The stand of a small roller conveyor has four legs of 50 mm square steel tube with a 2 mm wall. Along each side, a tie low down keeps two legs from spreading or racking; that makes 300 ties a year.

The legs' centres are 664 mm apart, and the tie's centreline is 236 mm above the floor. It is welded between the facing sides of the legs and must not stick out beyond them, because cartons and trolleys pass close by.

People will step on it: allow 1,000 N at its middle. The stand is white, and stands in a dry hall.

Between the facing sides of the legs there are 664 − 50 = 614 mm, and that is the length. I use the legs' own 50 × 2 mm square tube in S235. It lies flush with them inside and out, gives a weld all round the joint, and saves stocking a second section.

Stepping on it is the load that counts. Taken as a simple beam, 1,000 N at the middle makes 1,000 × 614 / 4 ≈ 154 N m. The tube's section modulus is about 5,660 mm³, so it sees 27 MPa. A flat bar would be cheaper, but it would give the corners little stiffness against racking.

It needs only two square saw cuts, with no holes and no mitres. It is powder-coated with the stand after welding, which also closes the tube's ends.

CAD program (CadQuery, mm):

```python
"""Long tie. It lies along x, from -286 to 328, where x = 0 is the conveyor's middle; z = 0 is its own centreline, 236 above the floor."""

import cadquery as cq

LEG = (50, 2)
LEG_X = (-311, 353)


def box_tube(section, xs):
    """Square hollow section along x, to EN 10219."""
    size, wall = section
    length = xs[1] - xs[0]
    plane = cq.Workplane("YZ", origin=(xs[0], 0, 0))
    bore = plane.rect(size - 2 * wall, size - 2 * wall).extrude(length).edges("|X").fillet(wall)
    return plane.rect(size, size).extrude(length).edges("|X").fillet(2 * wall).cut(bore)


result = box_tube(LEG, (LEG_X[0] + LEG[0] / 2, LEG_X[1] - LEG[0] / 2))
```
